- Forty a year are needed of the part that closes the front of an overhead carriage. It shields guides and rack from swinging work, and stiffens the deck's edge.
- Datum: middle of the deck's length, deck surface.
- Deck: 1,580 mm long, 20 mm thick. It runs on 12 mm past the front of the posts.
- Posts: three, 50 mm square and 170 mm high, welded to the deck at x = −700, 205 and 700. Their flat fronts may be drilled and threaded.
- Load: a hanging arm at x = −205 tilts the deck with up to 2.2 kN·m.
- Room: 1,700 mm long, 250 mm high.
- It must come off for access to the guides.

A guard that also stiffens wants depth, not folds. A flat S235 plate on edge, 12 mm thick and 185 mm high, has 12 × 185³ / 12 = 6.3 × 10⁶ mm⁴. The 640 mm wide deck of 20 mm has 0.43 × 10⁶ on its own. The plate works through the posts, so it can't add all of that, but it holds them in line across the 905 mm gap where the arm hangs.

Twelve millimetres also brings its face flush with the deck's edge, and 1,580 mm matches the deck's length.

Laser cutting gives outline and holes in one step. Six 17.5 mm holes, two at each post at 40 and 140 mm height, take M16 screws; the 100 mm between them lets each post hold the plate against turning. The screws make it removable. The top corners are cut back 8 mm, and long edges are broken by 0.3 mm.

The model, in build123d:

```python
"""Front plate, drawn lying flat: x runs along the deck from the middle of its length, y up from the deck's surface, z forward from the fronts of the posts."""

import math
from collections import namedtuple
from build123d import *

X, Y, Z, ORIGIN = Vector(1, 0, 0), Vector(0, 1, 0), Vector(0, 0, 1), Vector(0, 0, 0)
STANDING = (Align.CENTER, Align.CENTER, Align.MIN)
EDGE_BREAK = 0.3  # on the long cut edges that a hand meets; they are sanded by hand before painting
PITCH = {3: 0.5, 4: 0.7, 5: 0.8, 6: 1, 8: 1.25, 10: 1.5, 12: 1.75, 14: 1.5, 16: 2, 20: 2.5, 24: 3}  # M14 is a fine thread
TAP_DRILL = {3: 2.5, 4: 3.3, 5: 4.2, 6: 5, 8: 6.8, 10: 8.5, 12: 10.2, 14: 12.5, 16: 14, 20: 17.5, 24: 21}
CLEAR = {3: 3.4, 4: 4.5, 5: 5.5, 6: 6.6, 8: 9, 10: 11, 12: 13.5, 16: 17.5, 20: 22, 24: 26}
Holes = namedtuple("Holes", "kind at out d depth through above lead", defaults=(False, 0, 0))
Flat = namedtuple("Flat", "at out width height above")
Groove = namedtuple("Groove", "d z")  # for an O-ring, in a spigot along z
FaceGroove = namedtuple("FaceGroove", "at out d")  # for an O-ring between two faces; it lies against the outer wall, of diameter d
CirclipGroove = namedtuple("CirclipGroove", "bore d width z")  # in a bore along z, from that height up
DowelSlot = namedtuple("DowelSlot", "at out width length depth")  # along y, toward the first dowel: the second only clocks the piece, and their distance is free


def face(at, out):
    return Plane(at, x_dir=Y if abs(Vector(out).X) > 0.9 else (X - Vector(out) * Vector(out).X), z_dir=out)


def grid(xs, ys, zs):
    many = lambda v: v if isinstance(v, (tuple, list)) else [v]
    return [Vector(x, y, z) for x in many(xs) for y in many(ys) for z in many(zs)]


def clearance(at, out, size, depth, above=0):
    return Holes("drill", at, out, CLEAR[size], depth, True, above)


CARRIAGE_L = 1580
STATIONS = (-700, 205, 700)
SIDE_H = 185
SIDE_T = 12
DISC_ZS = (40, 140)
SIDE_HOLES = clearance(grid(STATIONS, DISC_ZS, SIDE_T), Z, 16, SIDE_T)
O_RING_GROOVE = (2.8, 1.6)


def spun(profile, centre=ORIGIN, axis=Z):
    """The solid of a (radius, height) profile about an axis."""
    plane = face(centre, axis)
    outline = Wire.make_polygon([plane.from_local_coords((r, 0, h)) for r, h in profile])
    return Solid.revolve(Face(outline), 360, Axis(centre, axis))


def drill_depth(holes):
    """How deep the drill's full diameter goes."""
    if holes.kind == "tap":
        return holes.depth + (2 if holes.through else 3) * PITCH[holes.d]
    return holes.depth + (holes.through or holes.kind == "ream")


def machine(*cuts):
    """Takes holes, bores, flats, slots and grooves out of the part being built."""
    for cut in cuts:
        if isinstance(cut, Flat):
            plane = face(cut.at, cut.out)
            add(Solid.make_box(cut.width, cut.height, cut.above + 1, plane.shift_origin(plane.from_local_coords((-cut.width / 2, -cut.height / 2, 0)))), mode=Mode.SUBTRACT)
            continue
        if isinstance(cut, DowelSlot):
            with BuildSketch(face(cut.at, cut.out)) as slot:
                SlotOverall(cut.length, cut.width, rotation=90)
            extrude(slot.sketch, amount=cut.depth, dir=-cut.out, mode=Mode.SUBTRACT)
            continue
        if isinstance(cut, Groove):
            (wide, deep), r = O_RING_GROOVE, cut.d / 2
            add(spun([(r - deep, -wide / 2), (r + 1, -wide / 2), (r + 1, wide / 2), (r - deep, wide / 2)], Z * cut.z), mode=Mode.SUBTRACT)
            continue
        if isinstance(cut, FaceGroove):
            (wide, deep), r = O_RING_GROOVE, cut.d / 2
            add(spun([(r - wide, -deep), (r, -deep), (r, 1), (r - wide, 1)], cut.at, cut.out), mode=Mode.SUBTRACT)
            continue
        if isinstance(cut, CirclipGroove):
            with Locations(Z * cut.z):
                Cylinder(cut.d / 2, cut.width, align=STANDING, mode=Mode.SUBTRACT)
            continue
        r, top, deep = cut.d / 2, cut.above + 0.5, drill_depth(cut)
        point = lambda radius: [(radius, -deep), (0, -deep - radius * math.tan(math.radians(31)))]
        mouth = [(0, top), (r + cut.lead, top), (r + cut.lead, 0), (r, -cut.lead)] if cut.lead else [(0, top), (r, top)]
        if cut.kind in ("bore", "spot") or cut.through:
            foot = [(r, -deep), (0, -deep)]
        elif cut.kind == "drill":
            foot = point(r)
        else:
            core, end = (TAP_DRILL[cut.d] / 2, cut.depth) if cut.kind == "tap" else (r - 0.1, deep)
            foot = [(r, -end), *[(core, -end)] * (end < deep), *point(core)]
        add([spun(mouth + foot, p, cut.out) for p in cut.at], mode=Mode.SUBTRACT)


def shaped_plate(corners, thick, *cuts, deburred=False):
    with BuildPart() as part:
        with BuildSketch():
            Polygon(*corners, align=None)
        extrude(amount=thick, dir=Z)
        if deburred:
            chamfer(part.edges().filter_by(Plane.XY), EDGE_BREAK)
        machine(*cuts)
    return part.part


def side_outline():
    return [(-CARRIAGE_L / 2, 0), (CARRIAGE_L / 2, 0), (CARRIAGE_L / 2, SIDE_H - 8), (CARRIAGE_L / 2 - 8, SIDE_H), (8 - CARRIAGE_L / 2, SIDE_H), (-CARRIAGE_L / 2, SIDE_H - 8)]


result = shaped_plate(side_outline(), SIDE_T, SIDE_HOLES, deburred=True)
```
